We need the ring that backs up the laminated core of a motor armature while the core is pressed onto its shaft, and that stays there for good.

Datum is the rear face of the shaft's 44 mm collar, whose edge is broken by 0.3 mm. From there the shaft offers a 41.06 mm seat, 4.8 long, which then steps down to 40.06 for the core. The first lamination, 40 bore and 115.5 across, must stand 6.0 mm from the datum. The ring arrives from the core's side, over the knurled core seat.

The winding's end turns begin at 73.6 mm diameter and must not be touched. At the end of the press stroke the stack bears on the ring with up to 10 kN. After that it turns at 1,500 rpm, in varnish and at up to 130 °C. We build 1,500 a year.

The ring only has to fill the space between collar and core and spread the press load, so a plain turned ring in free-cutting steel is enough.

Its thickness is the 6 mm between collar and first lamination. The bore is 41, which gives 0.06 mm of interference on the 41.06 seat. It is also 0.94 mm wider than the core seat, so the ring travels over the knurl without scraping it.

The outside is 70 mm. That supports the sheets out to near their slots and leaves 1.8 mm all round to the end turns.

The collar touches only a narrow band, from 42 mm (past the bore's chamfer) to about 43.4 mm, or 94 mm². At 10 kN that is 106 MPa, which this steel bears. All four edges have 0.5 mm chamfers: those at the bore lead the ring onto its seat, and both faces are alike, so it cannot go on the wrong way round.

The part in build123d (millimetres):

```python
"""Core stop ring."""

import math
from build123d import *

CORE_BORE = 40
END_RING_D, END_RING_T, STOP_RING_BORE = 70, 6, 41  # the front ring passes over the knurl to a seat of its own
STOP_RING, END_RING = (dict(mouth=(d, 0, 0.5), front=(END_RING_D, 0, 0.5), rear=(END_RING_D, END_RING_T, 0.5), bore=(d, END_RING_T, 0.5)) for d in (STOP_RING_BORE, CORE_BORE))


def broken(before, corner, after):
    """A corner of a section as (radius, z, arc radius) points: itself, or both ends of its chamfer or radius."""
    here = Vector(corner[0] / 2, corner[1])
    if len(corner) < 3:
        return [(here.X, here.Y, 0)]
    back, on = ((Vector(p[0] / 2, p[1]) - here).normalized() for p in (before, after))
    reach = corner[2] if corner[2] > 0 else -corner[2] / math.tan(math.radians(back.get_angle(on)) / 2)
    start, end = here + back * reach, here + on * reach
    return [(start.X, start.Y, 0), (end.X, end.Y, math.copysign(corner[2], back.cross(on).Z) if corner[2] < 0 else 0)]


def section(corners):
    """The half section of a turned piece, in the XZ plane."""
    ring = list(corners.values()) if isinstance(corners, dict) else corners
    points = [p for k, corner in enumerate(ring) for p in broken(ring[k - 1], corner, ring[(k + 1) % len(ring)])]
    with BuildSketch(Plane.XZ) as sketch:
        with BuildLine():
            for (r0, z0, _), (r1, z1, arc) in zip(points, points[1:] + points[:1]):
                if arc:
                    RadiusArc((r0, z0), (r1, z1), arc)
                else:
                    Line((r0, z0), (r1, z1))
        make_face()
    return sketch.sketch


with BuildPart() as ring:
    revolve(section(STOP_RING))

result = ring.part
```
